A 1.4 kg camera stands out on each side of an underwater vehicle's tilting head, and this part holds it there. The camera's axis must lie 96 mm outside a 12 mm thick side plate that has a 9 mm hole; the camera has a flat 26 mm boss, 40 mm from its axis, with one M8 thread 15 mm deep facing the plate. The camera's weight acts about 70 mm in front of that thread. Swell doubles the camera's weight to 27 N, the sea reaches every face, and 24 are needed a year.

The camera offers one thread and the plate one hole in line with it, so the simplest arm is a tube clamped between them by a single long M8 screw. I turn it from 6061-T6 bar and anodise it.

Its length is 96 − 40 = 56 mm. With the 12 mm plate, an 80 mm screw then has 12 mm of thread in the camera and doesn't reach the bottom of its hole.

The outside is 30 mm, so the tube covers the camera's 26 mm boss completely. It also gives a broad foot on the plate: 27 N at 96 mm is 2.6 N m, which needs only about 180 N of clamping at a 15 mm radius to keep the foot from tipping. The 9 mm bore clears the screw.

Only friction holds the camera's angle. That lets the crew aim it before tightening, but a hard knock can turn it. The camera's weight sets the clamping: 27 N at 70 mm is 1.9 N m about the screw, and with a friction of 0.15 at the boss's mean radius of 9.4 mm that takes about 1350 N. Tightened to 10 N m, the M8 screw gives about 6 kN.

The model, in FreeCAD:

```python
"""Camera arm."""

import FreeCAD as App
import Part
from FreeCAD import Vector

CLEAR = {3: 3.4, 4: 4.5, 5: 5.5, 6: 6.6, 8: 9, 10: 11, 12: 13.5}
tilt_half = 130
shaft_gap = 2
cheek_t = 12
camera_x, camera_boss = 240, 40


def ring(inner, outer, z0, z1, edge=0.5):
    """Ring about z with its outer edges chamfered."""
    body = Part.makeCylinder(outer / 2, z1 - z0, Vector(0, 0, z0))
    rims = [e for e in body.Edges if isinstance(e.Curve, Part.Circle)]
    body = body.makeChamfer(edge, rims)
    bore = Part.makeCylinder(inner / 2, z1 - z0 + 2, Vector(0, 0, z0 - 1))
    return body.cut(bore)


piece = ring(CLEAR[8], 30, 0, camera_x - camera_boss - tilt_half - shaft_gap - cheek_t)

result = piece
Part.show(result)
```
